- Closes the outer end of a crane jib and comes off when the trolley has to be taken out.
- Datum: the track's underside, and the jib's middle plane.
- The end face consists of a track, 65 mm wide and 60 mm high, with a box beam on it, 80 mm wide and up to 180 mm. A fixing block stands on the beam, up to 200 mm.
- M8 threads: 13 mm either side of the middle plane, at heights of 76 and 190 mm.
- Load: normally none. If the trolley's end stop has lost its bolt, it sinks on to the track's lower lips and pushes outward with 1.7 kN at a height of 21 mm.
- Indoors; handled with tools at service.
- 200 a year.

The case that sizes this plate is a loose end stop. It pushes 55 mm below the lower bolts, which bends the plate with 1.7 kN x 55 mm = 93.5 N m. Across the two bolt holes 62 mm of width is left. At 8 mm thick that gives 141 N/mm²; at 5 mm it would be 362, above the yield of S235.

The outline is 80 x 204 mm: as wide as the beam, level with the track's underside, and 4 mm above the upper fixing block. It covers both open ends. The corners are rounded to 6 mm for the hands that lift it off.

Four 9 mm holes clear the M8 bolts. The laser cuts everything in one pass. Zinc plating suits a part that is unbolted at service, where paint would chip under the bolt heads.

The part in build123d (millimetres):

```python
"""Tip plate, drawn lying flat: heights above the track's underside run along y, the thickness along z."""

from build123d import *

TRACK_H = 60
BOX_W, BOX_H, BOX_WALL = 80, 120, 6
BOX_TOP = TRACK_H + BOX_H
TIP_T = 8
TIP_LUG_H = 20
TIP_BOLT_Y = 13
TIP_LUG_Z = (BOX_TOP + TIP_LUG_H / 2, TRACK_H + BOX_WALL + TIP_LUG_H / 2)
TIP_BOLTS = [(side * TIP_BOLT_Y, z) for z in TIP_LUG_Z for side in (-1, 1)]

with BuildPart() as plate:
    with BuildSketch():
        RectangleRounded(BOX_W, BOX_TOP + TIP_LUG_H + 4, 6, align=(Align.CENTER, Align.MIN))
        with Locations(*TIP_BOLTS):
            Circle(4.5, mode=Mode.SUBTRACT)
    extrude(amount=TIP_T)

result = plate.part
```
